Two work lamps light the area ahead of a robot's arm, one on each side of its turntable. Each needs a support. Distances are outward from the turntable's middle, in mm.

- Turntable: flat, with M4 threads at 58 and 66 on one line.
- Lamp: flat foot with a single M5 thread 10 deep, standing at 95, with its foot 31 above the turntable. It weighs 75 g.
- The arm's moving parts reach out to 54.
- The lamp is screwed on from below. The turntable screws must be reached from above with a straight key.
- Shaking from the tracks, knocks from doorways, rain.
- The same piece should serve left and right: 300 a year.

The lamp stands 29 mm outside the nearest screw and 31 mm up, so the bracket is a Z: a foot, a post and a ledge. I mill it from 16 mm 6061-T6 plate. The whole shape is one profile, and the holes are drilled afterwards. As it is symmetrical about its mid-plane, the same piece fits both sides.

The foot is 6 mm thick and starts at 54 mm, where the arm's parts end. Both M4 holes lie in front of the post, open to a key from above.

The post is 12 × 16 mm. That is far more than a 75 g lamp needs; it is there for knocks. The inner corners are rounded, 3 mm at the foot and 4 mm under the ledge, because a shaken bracket cracks there first.

The ledge is 8 mm thick at the lamp's screw, so a 16 mm M5 reaches 8 mm into the lamp and stops short of the bottom of its thread.

CAD program (CadQuery, mm):

```python
"""Lamp bracket. x outward from the turntable's middle, y up from the ground; the turntable's top lies at y = 143."""

import math
import cadquery as cq

TURNTABLE_Z = 137
TURNTABLE_T = 6
LAMP_POST_Y = 79
LAMP_Y = 95
LAMP_SEAT = 174
LAMP_BRACKET_T = 16
LAMP_FOOT_T = 6
LAMP_SCREWS = (58, 66)
CLEAR = {2: 2.4, 3: 3.4, 4: 4.5, 5: 5.5, 6: 6.6, 8: 9}


def polar(r, angle, centre=(0, 0)):
    return centre[0] + r * math.cos(math.radians(angle)), centre[1] + r * math.sin(math.radians(angle))


def normals(wheels):
    """The outward direction of each straight run of a band laid clockwise round (x, y, r); a negative r is a hollow."""
    runs = zip(wheels, wheels[1:] + wheels[:1])
    return [math.degrees(math.atan2(b[1] - a[1], b[0] - a[0]) + math.acos((a[2] - b[2]) / math.dist(a[:2], b[:2]))) for a, b in runs]


def wrap(wheels):
    """The closed outline of that band."""
    out = normals(wheels)
    outline = cq.Workplane("XY").moveTo(*polar(wheels[0][2], out[-1], wheels[0]))
    for k, (x, y, r) in enumerate(wheels):
        if k:
            outline = outline.lineTo(*polar(r, out[k - 1], (x, y)))
        if r:
            sweep = (out[k - 1] - out[k]) % 360 if r > 0 else -((out[k] - out[k - 1]) % 360)
            outline = outline.threePointArc(polar(r, out[k] + sweep / 2, (x, y)), polar(r, out[k], (x, y)))
    return outline.close()


foot, post, toe = TURNTABLE_Z + TURNTABLE_T, LAMP_POST_Y, LAMP_SCREWS[0] - 4

screw_holes = (
    cq.Workplane("XZ", origin=(0, foot, 0))
    .pushPoints([(x, 0) for x in LAMP_SCREWS])
    .circle(CLEAR[4] / 2)
    .extrude(-LAMP_FOOT_T)
)
lamp_hole = cq.Workplane("XZ", origin=(LAMP_Y, LAMP_SEAT, 0)).circle(CLEAR[5] / 2).extrude(8)

bracket = (
    wrap([(toe, foot, 0), (toe, foot + LAMP_FOOT_T, 0), (post - 9, foot + LAMP_FOOT_T + 3, -3), (post - 2, LAMP_SEAT - 4, 4), (LAMP_Y + 16, LAMP_SEAT, 0),
          (LAMP_Y + 14, LAMP_SEAT - 6, 2), (post + 10, LAMP_SEAT - 12, -4), (post + 6, foot, 0)])
    .extrude(LAMP_BRACKET_T / 2, both=True)
    .cut(screw_holes)
    .cut(lamp_hole)
)

result = bracket
```
